We need one of the three star-connected phases of a wind generator that gives 48 V between lines at 36 A and 50 Hz, from twelve poles of 2.2 mWb with a skew factor of 0.96. It has every third of 36 slots in a core 124 mm long, each with a 2.5 mm mouth and, once lined, free from 49.8 to 66.9 mm radius and 4.1 to 7.1 mm wide; the other phases fill the slots between, and their coil ends cross these. Room reaches 69 mm radius for 16 mm beyond the core in front and 20 behind, then leans in at 35° to 23 and 26 mm. The start, at the 30° slot, goes to a lead at 25° and 47.5 mm radius, the finish to a star joint at 145° and 56 mm, both 23.7 mm behind the core; it runs at up to 140 °C, peaks at 150, and 1,500 are built yearly.

The number of turns comes first. With 84 in series the phase makes 4.44 × 50 × 84 × 0.0022 × 0.96 = 39 V. The terminals need 48 / √3 = 27.7 V, and the rest covers resistance and reactance under load.

Twelve coils of seven turns, each three slots wide, span one pole apiece. Each has one side near the bore and the other at a slot's floor, so all are alike and their ends can cross those of the other phases. The ends stand 20.4 mm out, inside the 23 mm in front.

A turn is six enamelled copper wires of 0.85 mm, which pass the narrow mouth and bend more easily than one thick wire. Together they have 3.4 mm² and carry 36 / 3.4 = 10.6 A/mm², which only a well-cooled core allows. Two coil sides fill half of each lined slot with copper.

The phase is wound in one run. Neighbouring coils face opposite poles, so eleven cross-overs join like sides and reverse every second coil. Only two tails are left to connect.

The part in CadQuery (millimetres):

```python
"""Winding U. The origin lies on the shaft's line in the middle of the core; +z points to the front, and angles count from +x toward +y."""

from math import atan2, cos, degrees, hypot, radians, sin, tan
import cadquery as cq

SLOTS = 36
SLOT_PITCH = 360 / SLOTS
COIL_SPAN = 3  # slots
COIL_PITCH, PHASE_COILS = COIL_SPAN * SLOT_PITCH, SLOTS // COIL_SPAN
STACK_L = 124
TOOTH_W = 4.2
WEDGE_BACK_R = 49.8
SLOT_FLOOR_R = 67.1
SLOT_FLARE = SLOT_PITCH / 2  # of each flank, between parallel-sided teeth
SLOT_CORNER_R = 1.5  # between the flanks and the flat floor
PAPER_T = 0.18  # aramid paper, class H
LINER_CUFF = 2.5
COIL_STRAIGHT = 3.5  # beyond the core's end face, from which all heights of the coil ends count
BUNDLE_D, BUNDLE_BEND_R = 6.7, 3.7  # a coil's 42 wires outside the slots
TOP_KNEE, BOTTOM_KNEE = (54, 0, 4.5), (64, COIL_PITCH, 4.5)  # a coil end's corners: radius, angle, height
TOP_CROWN, BOTTOM_CROWN = (55, 13, 17), (63, 16.5, 17)
COIL_END = 20.4
FIRST_SLOT = {"U": 3, "V": 5, "W": 7}  # 120 electrical degrees apart
LACE_ANGLES = [(k + 0.5) * SLOT_PITCH for k in range(0, SLOTS, 2)]  # at every second tooth
TAIL_D, TAIL_BEND_R = 2.1, 2  # six strands as one wire of their section
TOP_CROSSOVER = ((55, 12, 18.5), (51, 27, 19), (53.5, 42.5, 15.5))  # start, middle and end
BOTTOM_CROSSOVER = ((62.5, 16, 15), (65.5, 32.5, 20.5), (61, 46.5, 18))
TAIL_ROOTS = {"U": 0.05, "V": 0.45, "W": 0.9}  # as a share of the crown, from inside
SLEEVE_OD = 6.5
SLEEVE_L = 20
SPLICE_ID, SPLICE_L = 4.7, 10
SPLICE_SEATS = {"U": 210, "V": 90, "W": -30}  # round the splice's bore
LEAD_JOINTS = {phase: (25, 47.5 + k * SLEEVE_OD) for k, phase in enumerate(FIRST_SLOT)}  # angle and radius of each sleeve
STAR_JOINT = (145, 56)
TAIL_H, JOINT_H = COIL_END + TAIL_D / 2, COIL_END + SLEEVE_OD / 2


def polar(radius, angle, z=0):
    return cq.Vector(radius * cos(radians(angle)), radius * sin(radians(angle)), z)


def slot_half_width(radius, inset=0):
    """At that distance along the slot's middle line."""
    return radius * tan(radians(SLOT_FLARE)) - (TOOTH_W / 2 + inset) / cos(radians(SLOT_FLARE))


def slot_room(length, inset=0, start=WEDGE_BACK_R):
    """The slot from that radius to its floor."""
    floor = SLOT_FLOOR_R - inset
    neck_w, floor_w = slot_half_width(start, inset), slot_half_width(floor, inset)
    return (
        cq.Workplane("XY")
        .polyline([(start, -neck_w), (floor, -floor_w), (floor, floor_w), (start, neck_w)])
        .close()
        .extrude(length / 2, both=True)
        .edges("|Z")
        .edges(">X")
        .fillet(SLOT_CORNER_R - inset)
        .val()
    )


def end_point(radius, angle, height):
    """In the stator's frame: a point of the rear coil ends."""
    return polar(radius, angle, -STACK_L / 2 - height)


def joint_point(angle, radius, along=0, lift=0):
    """A point by the sleeve at that angle."""
    return end_point(radius, angle, JOINT_H + lift) + polar(along, angle + 90)


def bent_path(corners, radius):
    return cq.Wire.makePolygon(corners).fillet(radius)


def bundle(path, d):
    start = cq.Plane(origin=path.positionAt(0), normal=path.tangentAt(0))
    return cq.Workplane(start).circle(d / 2).sweep(path).val()


def coil_end():
    """From the top layer of slot 0, next to the air gap, over its crown to the bottom layer three slots on."""
    corners = [(*TOP_KNEE[:2], LINER_CUFF), TOP_KNEE, TOP_CROWN, BOTTOM_CROWN, BOTTOM_KNEE, (*BOTTOM_KNEE[:2], LINER_CUFF)]
    return bundle(bent_path([end_point(*corner) for corner in corners], BUNDLE_BEND_R), BUNDLE_D)


def crossover(points, angle):
    """From the coil at that angle, past the two other phases, to the like layer of the next, whose current thus runs the other way round."""
    return cq.Edge.makeThreePointArc(*[end_point(radius, angle + onward, height) for radius, onward, height in points])


def tail_corners(phase):
    """Start and finish: each rises out of its coil's crown, and runs over the crowns, from stitch to stitch, into its sleeve."""
    seat = polar((SPLICE_ID - TAIL_D) / 2, SPLICE_SEATS[phase])
    start = (FIRST_SLOT[phase], *LEAD_JOINTS[phase], 0, 0, -1)
    finish = (FIRST_SLOT[phase] + COIL_SPAN, STAR_JOINT[0], STAR_JOINT[1] + seat.x, seat.y, SPLICE_L / 2, 1)
    crown = end_point(*TOP_CROWN) * (1 - TAIL_ROOTS[phase]) + end_point(*BOTTOM_CROWN) * TAIL_ROOTS[phase]
    crown_r = hypot(crown.x, crown.y)
    for slot, joint, joint_r, lift, tip, way in (start, finish):
        root = slot * SLOT_PITCH + degrees(atan2(crown.y, crown.x))
        stitches = [angle for angle in LACE_ANGLES[::way] if way * root + SLOT_PITCH / 2 < way * angle < way * joint]
        yield [polar(crown_r, root, crown.z), *[end_point(crown_r, angle, TAIL_H) for angle in (root, *stitches)],
               *[joint_point(joint, joint_r, way * along, lift) for along in (-SLEEVE_L / 2, tip)]]


def wire_paths(phase):
    """Eleven cross-overs, in the top and the bottom layer by turns, and two tails."""
    crossovers = [crossover(TOP_CROSSOVER if k % 2 else BOTTOM_CROSSOVER, FIRST_SLOT[phase] * SLOT_PITCH + k * COIL_PITCH) for k in range(1, PHASE_COILS)]
    return crossovers + [bent_path(corners, TAIL_BEND_R) for corners in tail_corners(phase)]


phase = "U"

first, end = FIRST_SLOT[phase] * SLOT_PITCH, coil_end()
front_end = end.mirror("XY")
slot = slot_room(STACK_L + 2 * COIL_STRAIGHT, PAPER_T)
coils = cq.Workplane("XY").polarArray(0, first, 360, PHASE_COILS)

winding = (
    coils.eachpoint(lambda loc: slot.moved(loc))
    .combine()
    .union(coils.eachpoint(lambda loc: end.moved(loc)))
    .union(coils.eachpoint(lambda loc: front_end.moved(loc)))
    .union(cq.Workplane("XY").newObject([bundle(path, TAIL_D) for path in wire_paths(phase)]))
)

result = winding
```
